The inner segment of each robot finger needs a soft gripping pad on its palm side.

The seat is flat. Measured from the pad's knuckle end, it is 32 mm long, and the segment narrows from 16.4 mm wide at the start to 14.5 mm at 27 mm. A slot 10.4 mm wide runs down the middle of the seat for its whole length, and a link moves in it. A 1 mm aluminium plate lies flush in the seat over the slot, from 1 to 26 mm and 13.2 to 11.8 mm wide, with two 3 mm holes through it on the centre line, 6 and 21 mm from the same end. The pad is to be located by them.

When the finger wraps round an object the pad is pressed with up to 76 N, and it is dragged sideways as things slip. The joints at both ends fold, by 85° at the knuckle and 91° at the far end, so the neighbours come close there. At full fold the near corner of the fingertip's pad stands 27.1 mm from this pad's knuckle end and 0.5 mm above the seat.

Expect greasy hands and tools. 1,600 a year, with a cheap tool.

Grease rules out natural rubber, so the pad is NBR. Compression moulding needs only a simple two-part tool, which suits 1,600 a year.

The pad is 26.7 mm long and follows the segment's taper, from 15 to 12.8 mm wide. It is 3.5 mm high at the knuckle and 3.1 at the far end. A flat object bears on the crown between the bevels, roughly 19 by 10 mm less 70 mm² of grooves. Over those 120 mm², 76 N is about 0.6 MPa, still a modest load for rubber.

Two studs, 2.8 mm across and 0.9 long, drop into the plate's holes. They set the position, help against sideways drag and end 0.1 mm short of the plate's underside. The underside is bonded to the seat and the plate, except where it spans the open slot past the plate, for 1 mm at the knuckle and 0.7 mm at the far end.

Eight shallow lengthwise grooves at about 1.3 mm pitch give edges that grip, and they close up with the taper. Both ends are bevelled down to a 0.6 mm lip, over 5 mm at the knuckle and 2.3 mm at the other end, to leave room for the folding neighbours. At the far end the length matters too: at full fold the lip of a 27.3 mm pad would overlap the corner of the fingertip's pad by about 0.2 mm. Ending at 26.7 mm, this one leaves a gap of about 0.4 mm. Its grooves end at 23.7 mm, 0.7 mm short of the bevel.

CAD program (FreeCAD, mm):

```python
"""Ribbed pad."""

import FreeCAD as App
import Part
from FreeCAD import Vector

KEY_PLAY = 0.1
RIBBED_ROWS = [(0, 7.5, 3.5), (26.7, 6.4, 3.1)]  # ends short of the folded fingertip's pad
RIBBED_BEVELS = (5, 2.3)
RIB_GROOVES, RIB_PITCH, RIB_SPAN, PAD_GROOVE_R, PAD_LIP = 8, 1.33, (6.8, 23.7), 0.26, 0.6
PAD_PLATE_T = 1
PAD_STUDS = [(0, 6), (0, 21)]
PAD_STUD_D = 3


def mirrored(half):
    """A whole outline from its +x half."""
    return [*half, *[(-x, y) for x, y in reversed(half) if x]]


def groove(body, points, way, radius):
    """The room of a half-round groove, where rays from the points meet a body."""
    hits = []
    for point in points:
        inside = Part.makeLine(point, point + way * 8).common(body)
        hit = min((v.Point for v in inside.Vertexes), key=lambda p: p.distanceToPoint(point))
        hits.append(hit - way * 0.03)
    curve = Part.BSplineCurve()
    curve.interpolate(hits)
    path = curve.toShape()
    tangent = path.tangentAt(path.FirstParameter)
    x_dir = tangent.cross(tangent.cross(way))
    circle = Part.makeCircle(radius)
    circle.Placement = App.Placement(hits[0], App.Rotation(x_dir, tangent.cross(x_dir), tangent, "ZXY"))
    return Part.Wire([path]).makePipeShell([Part.Wire([circle])], True, False)


def wedge(y, run, rise):
    """The room above a bevel that climbs from the lip at y."""
    low, high = PAD_LIP - rise, PAD_LIP + 2 * rise
    points = [(y - run, low), (y + 2 * run, high), (y - run, high), (y - run, low)]
    profile = Part.makePolygon([Vector(-20, py, pz) for py, pz in points])
    return Part.Face(profile).extrude(Vector(40, 0, 0))


def cushion(rows, fullness):
    """A loft through arched sections; a fullness of 0.05 gives half an ellipse, more is squarer."""
    arch, sections = mirrored([(1, 0), (0.95, 1), (fullness, 1.1)]), []
    for y, half, height in rows:
        curve = Part.BezierCurve()
        curve.setPoles([Vector(half * u, y, height * v) for u, v in arch])
        base = Part.makeLine(Vector(-half, y, 0), Vector(half, y, 0))
        sections.append(Part.Wire([curve.toShape(), base]))
    return Part.makeLoft(sections, True, False)


def ribbed_cushion(rows, bevels, span):
    """A segment's pad with bevelled ends and lengthwise grooves."""
    body, (_, half, high), (length, end_half, end_high) = cushion(rows, 1.35), rows[0], rows[-1]
    pitch = lambda y: RIB_PITCH * (half + (end_half - half) * y / length) / ((half + end_half) / 2)
    lines = [[Vector((k - (RIB_GROOVES - 1) / 2) * pitch(y), y, 9) for y in (span[0], sum(span) / 2, span[1])] for k in range(RIB_GROOVES)]
    pad = body.cut([groove(body, line, Vector(0, 0, -1), PAD_GROOVE_R) for line in lines])
    pad = pad.cut(wedge(0, bevels[0], high - PAD_LIP))
    return pad.cut(wedge(length, -bevels[1], end_high - PAD_LIP))


pad = ribbed_cushion(RIBBED_ROWS, RIBBED_BEVELS, RIB_SPAN)
stud_h = PAD_PLATE_T - KEY_PLAY
# the studs reach up into the pad
studs = [Part.makeCylinder(PAD_STUD_D / 2 - KEY_PLAY, stud_h + PAD_LIP, Vector(x, y, -stud_h)) for x, y in PAD_STUDS]

result = pad.fuse(studs)
Part.show(result)
```
